Where the gas block of a laser cutting head meets the optics housing, a part has to centre one on the other, carry the focusing lens's cell, and shade that cell from light thrown back through the nozzle's 2 mm hole, 140 mm below. From the joint, the block has a 46 mm recess 2 mm deep round its 28 mm bore, and the housing a 46 mm bore with a shoulder 24.1 mm up; an O-ring lies at the joint in a groove 50 mm across that is open toward the bore. The cell, 44 mm across and 20 mm high with a 32 mm opening, must slide up to 1 mm each way to centre the beam, with 0.1 mm of play in height, and the beam needs 20 mm clear; 200 a year.

One turned ring can do all three jobs. Its outside is 45.96 mm, 0.04 mm under both seats, and it stands 2 mm in the block and 4 mm in the housing, so it lines them up. It also forms the inner wall of the O-ring's groove. Chamfers of 0.4 mm lead it into either seat.

The height of 6 mm follows from the stack: 26.1 mm between recess and shoulder, less the 20 mm cell and its 0.1 mm of play.

The bore is 27 mm. Light from the nozzle's hole that just passes its upper edge is about 14 mm off the axis at the lens, 6 mm higher. The cell's edge lies at 16 mm, or 15 mm when shifted fully, and stays in shadow. With only the block's 28 mm bore, light would reach past 15 mm and strike the shifted cell.

I turn it from brass, on which the cell slides without seizing and which leads the caught heat into the block.

The part in CadQuery (millimetres):

```python
"""Aperture ring. Takes the light that the work throws back, centres the gas block in whose seat it is caught, and carries the focusing lens's cell.
z counts up from the nozzle's tip; the joint of gas block and optics housing lies at z = 140."""

import cadquery as cq

OPTICS_Z = 140
PILOT_L, PILOT_PLAY = 2, 0.04  # each storey is centred on the next
FOCUS_LENS_Z = 150
GAS_BORE = 28
CELL_D = 44
CELL_SEAT = 6
CELL_Z = FOCUS_LENS_Z - CELL_SEAT
CELL_ROOM = CELL_D + 2

r, bore, low = (CELL_ROOM - PILOT_PLAY) / 2, (GAS_BORE - 1) / 2, OPTICS_Z - PILOT_L
ring = (
    cq.Workplane("XZ")
    .polyline([(bore, low), (r - 0.4, low), (r, low + 0.4), (r, CELL_Z - 0.4), (r - 0.4, CELL_Z), (bore, CELL_Z)])
    .close()
    .revolve(360, (0, 0, 0), (0, 1, 0))
)

result = ring
```
